Design the outer body of a folding rotor blade that turns clockwise seen from above. Two blades make a 1,372 mm rotor that lifts 141 N in hover at about 1,600 rpm, and 230 N at up to 2,200. 8,000 a year, at a price for farm machinery.

Datum: the fold pivot, 40 mm from the shaft, at mid thickness. The eye sits in a 14 mm gap between friction washers 32 mm across. The hub's block is 38 mm wide and faces the pivot at 23 mm; the blade folds 92° either way past it.

A moulded core of glass-filled nylon is supplied and stays inside. It has a 21 mm collar through the eye, a 31 mm disc 5 mm thick round that, and a tongue out to 447 mm, 4.6 mm thick at the neck and 2.3 at the end. Four pairs of 4 mm pips, every 100 mm, reach the surface.

Sun, spray, 40 °C.

The core is glass-filled nylon, so I mould the same PA6-GF30 over it and the two can fuse. The blade is 11 mm thick just beyond the neck, but with 4.6 mm of core inside, each skin is only about 3.2 mm and fills without voids.

The eye is 40 mm across and 14 thick. The neck keeps within 21.5 mm of the middle line, so it clears the hub's face at 23 when folded. The tip lies at 646 mm, since 40 + 646 = 686 mm, half the rotor.

The chord grows to 82 mm at 135 mm out and narrows to a pointed tip. The pitch falls from 22° to 5.5°, because the outer part meets the air faster. Thickness falls from 11 to 1.7 mm, as the bending does. The thickest point lies a fifth of the chord behind the leading edge, which keeps the mass forward, against flutter. The tip is moulded 38 mm high. Fusion and flutter need a hot, wet spin test.

The part in CadQuery (millimetres):

```python
"""Blade CW."""

import math
import cadquery as cq

ROOT_T = 14
ROOT_R = 20
SPAR_END, SPAR_SHARE, SPAR_EYE, SPAR_COLLAR, SPAR_PIPS = 450, 0.42, (15.5, 5), 21, range(100, 450, 100)  # two shots keep the solid blade free of voids
BLADE = [  # distance from the pivot, chord, pitch angle, thickness, sweep, camber, rise; the camber's moment keeps the blade from twisting up
    (20, 40, 0, 11, 0, 0, 0), (55, 52, 13, 11, 1, 1.5, 0), (95, 76, 22, 10.5, 2, 3.5, 0), (135, 82, 20, 10, 0, 4, 0), (220, 76, 15, 8.8, -9, 4, 2),
    (340, 63, 11, 7, -18, 3.2, 8), (460, 51, 8.5, 5.2, -18, 2.5, 17), (560, 39, 7, 3.8, -7, 1.8, 27), (615, 27, 6, 2.7, 7, 1.1, 34), (646, 8, 5.5, 1.7, 22, 0.3, 38)]


def sin(a):
    return math.sin(math.radians(a))


def cos(a):
    return math.cos(math.radians(a))


def tan(a):
    return math.tan(math.radians(a))


def both_y(half):
    """An outline from its half on one side of the x axis."""
    return half + [(x, -y) for x, y in reversed(half)]


def boss(d, h, draft, at=(0, 0, 0)):
    """A round boss of diameter d, narrowing over the height h both up and down."""
    r, end = d / 2, d / 2 - h * tan(draft)
    return (
        cq.Workplane("XZ", origin=at)
        .polyline([(0, -h), (end, -h), (r, 0), (end, h), (0, h)])
        .close()
        .revolve(360, (0, 0), (0, 1))
    )


def eased(rows, at):
    """The row at this value of the first column, on curves through the given rows that never overshoot them."""
    rates = [[(v - u) / (b[0] - a[0]) for u, v in zip(a, b)] for a, b in zip(rows, rows[1:])]
    slopes = [rates[0], *([2 * p * q / (p + q) if p * q > 0 else 0 for p, q in zip(a, b)] for a, b in zip(rates, rates[1:])), rates[-1]]
    k = min(range(len(rates)), key=lambda i: abs(at - rows[i][0]) + abs(at - rows[i + 1][0]) - abs(rows[i + 1][0] - rows[i][0]))
    h = rows[k + 1][0] - rows[k][0]
    t = (at - rows[k][0]) / h
    return [(1 + 2 * t) * (1 - t) ** 2 * a + t * (1 - t) ** 2 * h * p + t * t * (3 - 2 * t) * b + t * t * (t - 1) * h * q
            for a, b, p, q in zip(rows[k], rows[k + 1], slopes[k], slopes[k + 1])]


def blade_stations():
    first, last = BLADE[0][0], BLADE[-1][0]
    return [eased(BLADE, first + (last - first) * (k / 26 - 0.1 * math.sin(2 * math.pi * k / 26))) for k in range(27)]


def foil_point(row, hand, s, face):
    """A point s of the chord behind the leading edge, on the upper (1) or lower (-1) face or the camber line (0)."""
    x, chord, pitch, thick, sweep, camber, rise = row
    half = math.sqrt(s) * (1.75 * (thick - 0.4) * (1 - s) ** 2 + 0.45)  # thickest at a fifth of the chord: its mass lies forward, against flutter
    ahead, high = chord * (0.5 - s) - sweep, 4 * camber * s * (1 - s) + face * half
    return cq.Vector(x, hand * (ahead * cos(pitch) - high * sin(pitch)), (ahead - chord / 5) * sin(pitch) + high * cos(pitch) + rise)


def blade_body(hand):
    shares = (1, 0.8, 0.6, 0.4, 0.25, 0.12, 0.04, 0.01)
    sections = []
    for row in blade_stations():
        points = [foil_point(row, hand, s, 1) for s in shares] + [foil_point(row, hand, s, -1) for s in (0, *shares[::-1])]
        knots = [-math.sqrt(s) for s in shares] + [math.sqrt(s) for s in (0, *shares[::-1])]
        sections.append(cq.Wire.assembleEdges([cq.Edge.makeSpline(points, parameters=knots), cq.Edge.makeLine(points[-1], points[0])]))
    corners = both_y([(0, ROOT_R - 0.6), (23, ROOT_R + 1.5)])
    neck = cq.Sketch().polygon(corners + corners[:1]).vertices(">X").fillet(2)
    return (
        boss(2 * ROOT_R, ROOT_T / 2, 1.5)
        .union(cq.Workplane("XY").placeSketch(neck).extrude(BLADE[0][3] / 2 + 0.3, both=True, taper=3))
        .union(cq.Workplane(obj=cq.Solid.makeLoft(sections)))
    )


def spar_stations():
    return [row for row in blade_stations() if row[0] < SPAR_END]


def spar_shares(row):
    """Where the spar begins and ends along the chord: it fills the part that is over 5 thick."""
    return 0.06, 0.88 - 3.1 / row[3]


def spar_room(hand):
    """The spar, with its collar and pips run out past the blade's faces; they centre it in the second mould."""
    sections = []
    for row in spar_stations():
        nose, tail = spar_shares(row)
        outline = both_y([(nose, 0.7), (0.2, 1), (tail, 0.5)])
        points = [foil_point(row, hand, s, 0) + cq.Vector(0, 0, high * SPAR_SHARE * row[3] / 2) for s, high in outline]
        sections.append(cq.Wire.makePolygon(points, close=True))
    r, thick = SPAR_EYE
    corners = both_y([(-r, r), (BLADE[0][0] + 0.5, r + 3.5)])
    eye = (
        cq.Sketch()
        .polygon(corners + corners[:1])
        .vertices("<X")
        .fillet(r - 1)
        .reset()
        .vertices(">X")
        .fillet(0.5)
    )
    room = (
        cq.Workplane("XY")
        .placeSketch(eye)
        .extrude(thick / 2, both=True, taper=2)
        .union(boss(SPAR_COLLAR, ROOT_T, 1))
        .union(cq.Workplane(obj=cq.Solid.makeLoft(sections)))
    )
    for x in SPAR_PIPS:
        room = room.union(boss(4, 8, 3, at=foil_point(eased(BLADE, x), hand, 0.25, 0).toTuple()))
    return room


hand = -1

result = blade_body(hand).cut(spar_room(hand))
```
